Design the carrier that holds an optical encoder's sensor and main board on the back of a servo motor. Datum: the bracket's pad, z positive away from the motor, shaft on the axis.

- Bracket: recess 40 across and 1.5 deep; M2 threads at ±Y on a 46.6 circle. The sensor must be centred without play, and turn by ±5° to trim the zero.
- A 12 mm shim passes through the middle. A 26 mm disc turns at z 4.4 to 5.4.
- Sensor board: 0.8 thick, lying at z 2, x 7.7 to 18, 14 wide. Its 1.8 mm holes at (9.7, ±5) must allow 0.2 of shift before it is fixed. Eight pins stick out 0.7 below it at x 16.3, pitch 1.27.
- Main board: 41.6 across, at z 11.7; three 2.2 mm tapping screws on a 34 circle, at 60°, 180° and 300°.
- Cover bore: 53 mm.
- The motor beside it may reach 100 °C.
- 50,000 a year.

The sensor looks at its disc across a fraction of a millimetre, so the base must not creep beside a hot motor. PPS-GF40 stays stiff at 100 °C and moulds to close sizes.

A ring under the 2 mm plate enters the recess with 0.16 of play. Three small ribs on it stand 0.03 mm proud of the recess's radius and are crushed on the way in, so the play is gone. Two ears carry curved slots, 2.3 wide, that let the base swing by 5° each way under its M2 screws.

Three posts, 4.6 across at the top, lift the main board to z 11.7 and stand about 1.6 mm clear of the disc. Their 1.9 holes suit the 2.2 tapping screws. Two 1.4 mm pegs sit in the sensor board's 1.8 holes and leave the 0.2 of shift. A trough 1 mm deep takes the pins' tails, so the board lies flat. The bore is 13, for the shim.

The model, in CadQuery:

```python
"""Encoder base. z = 0 lies on the rear bracket's pad."""

import math
import cadquery as cq

FLANGE = 60
SLIGHT_DRAFT = 0.6
RECESS_D = 40
BASE_D, BASE_T, BASE_BORE = 43, 2, 13
BASE_PILOT_H, BASE_PLAY, CRUSH_R, CRUSH = 1.3, 0.16, 0.5, 0.03  # three ribs, crushed by this much, centre the pilot without play
EAR_PCD, EAR_W, EAR_SWING, EAR_SLOT = 46.6, 5.4, 5, 2.3
POST_PCD, POST_D, POST_PILOT, BOARD_H = 34, 4.6, 1.9, 11.7
SENSOR_T = 0.8
PEG_X = 9.7
PEG_Y = 5
PEG_D = 1.4
HEADER_X = 16.3
HEADER_PINS = 8
HEADER_PITCH = 1.27


def polar(radius, angle):
    return radius * math.cos(math.radians(angle)), radius * math.sin(math.radians(angle))


def lean(height, angle):
    """How far a wall of that height leans at that angle."""
    return height * math.tan(math.radians(angle))


def downward(z):
    return cq.Plane(origin=(0, 0, z), xDir=(1, 0, 0), normal=(0, 0, -1))


POSTS = [polar(POST_PCD / 2, 60 + 120 * k) for k in range(3)]
PEGS = [(PEG_X, PEG_Y), (PEG_X, -PEG_Y)]


def arc_slot(angle):
    inner, outer = (EAR_PCD - EAR_SLOT) / 2, (EAR_PCD + EAR_SLOT) / 2
    start, end = angle - EAR_SWING, angle + EAR_SWING
    return (
        cq.Workplane("XY")
        .moveTo(*polar(outer, start))
        .threePointArc(polar(outer, angle), polar(outer, end))
        .tangentArcPoint(polar(inner, end), relative=False)
        .threePointArc(polar(inner, angle), polar(inner, start))
        .tangentArcPoint(polar(outer, start), relative=False)
        .close()
        .extrude(BASE_T)
    )


lip = (RECESS_D - BASE_PLAY) / 2

base = (
    cq.Workplane("XY")
    .rect(2 * EAR_W, FLANGE)
    .extrude(BASE_T)
    .intersect(cq.Workplane("XY").circle((EAR_PCD + EAR_W) / 2).extrude(BASE_T))
    .union(cq.Workplane("XY").circle(BASE_D / 2).extrude(BASE_T))
    .edges("|Z")
    .filter(lambda e: abs(e.Center().y) > 1)
    .fillet(1)
    .cut(cq.Workplane("XY").circle(BASE_BORE / 2).extrude(BASE_T))
)
for angle in (90, 270):  # slots for setting the commutation angle
    base = base.cut(arc_slot(angle))

pilot = (
    cq.Workplane("XZ")
    .polyline([(lip - 1.2, 0), (lip - 1.15, -BASE_PILOT_H), (lip - 0.3, -BASE_PILOT_H), (lip, 0.3 - BASE_PILOT_H), (lip, 0)])
    .close()
    .revolve(360, (0, 0, 0), (0, 1, 0))
)
ribs = (
    cq.Workplane("XY")
    .polarArray(RECESS_D / 2 + CRUSH - CRUSH_R, 60, 360, 3)
    .circle(CRUSH_R)
    .extrude(0.3 - BASE_PILOT_H)
)
base = base.union(pilot).union(ribs)

posts = (
    cq.Workplane("XY", origin=(0, 0, BASE_T))
    .pushPoints(POSTS)
    .circle(POST_D / 2 + lean(BOARD_H - BASE_T, SLIGHT_DRAFT))
    .extrude(BOARD_H - BASE_T, taper=SLIGHT_DRAFT)
)
post_pilots = (
    cq.Workplane(downward(BOARD_H))
    .pushPoints(POSTS)
    .circle(POST_PILOT / 2)
    .extrude(BOARD_H - BASE_T, taper=SLIGHT_DRAFT)
)
base = (
    base.union(posts)
    .cut(post_pilots)
    .copyWorkplane(cq.Workplane("XY", origin=(0, 0, BOARD_H)))
    .pushPoints(POSTS)
    .cskHole(POST_PILOT - 0.4, POST_PILOT + 0.5, 90, depth=1)
)

pegs = (
    cq.Workplane("XY", origin=(0, 0, BASE_T))
    .pushPoints(PEGS)
    .circle(PEG_D / 2)
    .extrude(SENSOR_T + 0.3)
)
tails = (  # room for the header's tails
    cq.Workplane("XY", origin=(0, 0, BASE_T))
    .center(HEADER_X, 0)
    .slot2D(HEADER_PINS * HEADER_PITCH + 1, 1.8, 90)
    .extrude(-BASE_T / 2)
)

result = base.union(pegs).cut(tails)
```
